People lead a tow tug by two handles, one on each side of its tiller head; design the handle. The head's side plates have their outer faces 48 mm from its middle, with a 20.3 mm hole each, and the two handles meet inside, at the middle. A throttle knob of 50 mm diameter sits 50 to 75 mm out, its axis 162 mm above the hole, and the thumb must reach it while the hand keeps hold. A bought rubber sleeve, 105 mm long for 20 mm tube, covers the part that is held. The handle takes a 300 N pull, gets knocked against door posts, and must stay within 300 mm of the middle. Gloved hands use it. 240 a year.

To bring the hand near the knob and still shield it, the handle leaves the head, turns back on itself and ends beside the knob. The bend then lies outside the knuckles and meets the door post first.

It is one S235 tube, 20 × 2 mm, bent once. A straight run of 196 mm starts at the head's middle, where it can be welded to the other handle. A bend of 56 mm radius through 163° follows, then 120 mm of straight for the sleeve. The end lies 98 mm out and 145 mm up, within the thumb's reach of the knob. About 100 mm stays free under the hand for a glove, and the bend reaches 262 mm out.

A 300 N pull in the middle of the hold bends the tube at the side plate with 32 N m and twists it with 38. Together that is about 100 MPa, less than half the yield.

CAD program (CadQuery, mm):

```python
"""Grip."""

import math

import cadquery as cq

GRIP_D, GRIP_WALL, GRIP_X, GRIP_R, GRIP_BEND, GRIP_TOP_L = 20, 2, 196, 56, 163, 120


def on_bend(angle):
    a = math.radians(angle)
    return (GRIP_X + GRIP_R * math.sin(a), GRIP_R - GRIP_R * math.cos(a))


GRIP_TURN = on_bend(GRIP_BEND)
GRIP_WAY = (math.cos(math.radians(GRIP_BEND)), math.sin(math.radians(GRIP_BEND)))
GRIP_END = (
    GRIP_TURN[0] + GRIP_WAY[0] * GRIP_TOP_L,
    GRIP_TURN[1] + GRIP_WAY[1] * GRIP_TOP_L,
)

path = (
    cq.Workplane("XZ")
    .moveTo(0, 0)
    .lineTo(GRIP_X, 0)
    .threePointArc(on_bend(GRIP_BEND / 2), GRIP_TURN)
    .lineTo(*GRIP_END)
)

grip = (
    cq.Workplane("YZ")
    .circle(GRIP_D / 2)
    .circle(GRIP_D / 2 - GRIP_WALL)
    .sweep(path)
)

result = grip
```
